Where a robot's joint drive stands out of its housing, a ring must cover the bearing, keep splashes out and give a clean visible band, flush with the 117 mm housing. From the housing's mouth, the drive's steel bearing ring is 110 mm across and ends at 13.5 mm, where a lip seal in a 94 mm bore has to be kept from creeping out; an 85 mm part turns inside it, and 12 M4 screws with 7 mm heads on a 102 mm circle clamp the drive to the housing through this piece. The turning link's flat mouth begins at 16.8 mm, round a recess 110.6 mm across that clears the screw heads, and 1,200 rings are needed a year.

The drive's own screws can hold the ring, so it gets an inward lip of 2.5 mm that lies on the bearing ring under their heads. Its 91 mm bore covers the edge of the seal and leaves 3 mm round the turning part.

The band outside is 3.5 mm thick and ends 0.8 mm from the link. Its foot stays 0.3 mm off the housing, so the clamping force goes through the lip and the bearing, not the visible edge.

Two seals keep splashes out. A rebate at the foot squeezes a 1.5 mm O-ring to 1.15 mm between housing, bearing and ring. A groove in the top face, 1.5 mm wide and just outside the screw heads, holds a lip seal that leans on the link.

I turn it from 6061 tube, which wastes less than bar for so thin a ring, then drill and polish it.

The model, in build123d:

```python
"""Shoulder ring. The bright band over a joint; its lip lies under the cartridge's screws and keeps the seal in."""

import math
from types import SimpleNamespace as Sizes
from build123d import *

EFFICIENCY = 0.7
THICK_FOAM = Sizes(free=3, gap=1.8)
PITCH = {2: 0.4, 2.5: 0.45, 3: 0.5, 4: 0.7, 6: 1, 8: 0.75, 12: 1, 20: 1.5}
CLEARANCE = {2: 2.4, 2.5: 2.9, 3: 3.4, 4: 4.5, 6: 6.6}
DRILL_POINT = 140


def cartridge(**sizes):
    """Adds the levels along the axis: z = 0 is the housing's mouth, +z is toward the link."""
    j = Sizes(**sizes)
    j.race_top = j.ring - j.lip
    j.race_foot = j.race_top - j.race
    j.brim_foot = j.race_foot - BRIM
    j.seat = j.brim_foot - j.flange
    j.spline_foot = j.race_top + 1
    j.spline_top = j.spline_foot + j.spline_w
    j.wave_top = j.spline_top - WAVE_GAP
    j.wave_foot = j.wave_top - j.wave_w
    j.shaft_top = j.spline_top + j.seal_w - 1
    j.output = j.spline_top + j.output_w
    j.heads = j.output + j.link_wall
    j.neck_top = j.output + PILOT_HEIGHT + j.neck
    j.nose = j.wave_foot - NOSE_GAP
    j.shaft_seal_foot = j.nose - j.seal_w
    j.spring_foot = j.shaft_seal_foot - 1.5 - WAVE_SPRING
    j.front_bearing = j.spring_foot - j.bearing_w
    j.stator_top = j.seat - 1.5
    j.rotor_top = j.stator_top - END_TURNS
    j.rotor_foot = j.stator_top - j.stator_l + END_TURNS
    j.shield_top = j.stator_top - j.stator_l - 3
    j.rear_bearing = j.shield_top + 0.5 - j.bearing_w
    j.brake_top = j.rear_bearing - BRAKE_SPIGOT - SPIGOT_GAP
    j.brake_foot = j.brake_top - j.brake_l
    j.shaft_foot = j.brake_foot - 3.5
    j.tail = j.brake_foot - MOUNT_HEIGHT - READ_HEAD
    j.tube_end = j.tail - TAIL_BEARING_W - TAIL_END_PLAY - 1
    j.rollers = (j.race_foot + j.race_top - 3) / 2
    j.stack_circle = (j.carrier + j.stator) / 2
    j.rated = min(int(EFFICIENCY * j.watts / math.radians(j.speed)), j.mean)
    return j


BRIM = 3
END_TURNS = 4
WAVE_GAP = 1.7
NOSE_GAP = 1.5
WAVE_SPRING = 2
BRAKE_SPIGOT = 1.5
SPIGOT_GAP = 0.1
MOUNT_HEIGHT = 6
READ_HEAD = 2
TAIL_BEARING_W = 4
PILOT_HEIGHT = 3
TAIL_END_PLAY = 0.1
RING_FOOT = 0.3
RING_REBATE = 1.8
RING_REBATE_TOP = 1.15
LIP_GROOVE = 1.5
LIP_GROOVE_DEPTH = 0.8
LARGE = cartridge(
    size=25, mean=140, peak=204, watts=560, holds=2.4, speed=180, preload=80, grams=dict(gear=520, race=790, stator=620, rotor=160, brake=330),
    outer=110, circle=102, screws=12, screw=4, screw_l=35, ring=16, lip=2.5, race=18, flange=4.5, mouth=94, pin_circle=102,
    spline=85, spline_w=12, flex=63, wave_w=9, seal=94, output_circle=77, places=16, skip=8, link_screw_l=35, dowel=4, dowel_l=20, output_w=5, pilot=64, link_wall=7, neck=12, clip=6.5,
    carrier=91, stator=76, stator_l=32, rotor=46, rotor_seat=28, journal=25, bearing=37, bearing_w=7, bearing_name=6805, snap=24.3, track=24, shaft_seal=32, collar=28, collar_seal=35, seal_w=4,
    hub=23, flats=22, encoder_seat=22, shaft_bore=19.5, tube=18, tube_wall=1.5, bridge=4.5, brake_l=14, stack=3, stack_l=30, encoder=42, tail_bore=20, tail_bearing=27, tail_name=6704, notch=6)
SHOULDER = Sizes(joint=LARGE, column=58.5, waist=0, height=131, mouth=58.5, length=78, head=65.5, rim=43, tilt=28, front=(62, 23), back=(66, 42), side=(38, 14),
                 crown=82, crown_r=58.5, crown_drop=10, wall=4.5, screw=3, foam=THICK_FOAM, notches=(0, 90, -90), throat=12, outlet=True, board=80, board_hole=22, board_circle=70, board_y=0, pad=(18, 30))


def polar(radius, angle):
    return radius * math.cos(math.radians(angle)), radius * math.sin(math.radians(angle))


def circle_of(diameter, count, start=0):
    return [polar(diameter / 2, start + 360 * k / count) for k in range(count)]


def chamfered(profile):
    """A profile of (r, z) corners; a third number breaks that corner."""
    points = []
    for before, p, after in zip(profile[-1:] + profile, profile, profile[1:] + profile):
        here = Vector(*p[:2])
        points += [here + (Vector(*q[:2]) - here).normalized() * p[2] for q in (before, after)] if len(p) > 2 else [here]
    return [(p.X, p.Y) for p in points]


def half_section(profile):
    return Face(Wire.make_polygon([(r, 0, z) for r, z in chamfered(profile)]))


def band(inside, outside, foot, top):
    """The half section of a plain ring, by its diameters."""
    return half_section([(inside / 2, foot), (outside / 2, foot), (outside / 2, top), (inside / 2, top)])


def holes(kind, d, points, z, depth, through=False, way=-1):
    """A group of "drill", "ream", "tap" or "sink" (flat-bottomed) holes that start at z and run along way."""
    core = round(d - PITCH[d], 1 if d > 3 else 2) if kind == "tap" else round(d - 0.2, 1) if kind == "ream" else d
    drilled = depth if through or kind in ("drill", "sink") else depth + (2 * PITCH[d] + 0.5 if kind == "tap" else 1)
    return Sizes(kind=kind, d=d, core=core, points=points, z=z, depth=depth, drilled=drilled, through=through, way=way)


def bores(groups, at=Location()):
    """What the hole groups take away."""
    cut = []
    for g in groups:
        bore = g.core
        tip = 0 if g.through or g.kind == "sink" else bore / 2 / math.tan(math.radians(DRILL_POINT / 2))
        steps = [(0, 0), (g.d / 2, 0), (g.d / 2, g.depth), *([(bore / 2, g.depth), (bore / 2, g.drilled)] if g.drilled > g.depth else []), (0, g.drilled + tip)]
        one = Solid.revolve(half_section([(r, g.z + g.way * s) for r, s in steps]), 360, Axis.Z)
        cut += [at * Pos(x, y) * one for x, y in g.points]
    return cut


def housing_bolts(j):
    return circle_of(j.circle, j.screws)


def ring_profile(j, radius):
    bore, rebate = j.spline / 2 + 3, j.outer / 2 + RING_REBATE
    return [(bore, j.ring), (radius, j.ring, 0.3), (radius, RING_FOOT, 0.2), (rebate, RING_FOOT), (rebate, RING_REBATE_TOP), (j.outer / 2, RING_REBATE_TOP, 0.3), (j.outer / 2, j.race_top), (bore, j.race_top)]


def lip_groove(j):
    """The inner diameter of the gap seal's groove, just outside the screws' heads."""
    return j.outer + 0.4


def ring_holes(j):
    return [holes("drill", CLEARANCE[j.screw], housing_bolts(j), j.ring, j.lip, True)]


j = LARGE
radius = SHOULDER.column

with BuildPart() as ring:
    revolve(half_section(ring_profile(j, radius)), Axis.Z)
    revolve(band(lip_groove(j), lip_groove(j) + 2 * LIP_GROOVE, j.ring - LIP_GROOVE_DEPTH, j.ring), Axis.Z, mode=Mode.SUBTRACT)
    add(bores(ring_holes(j)), mode=Mode.SUBTRACT)

result = ring.part
```
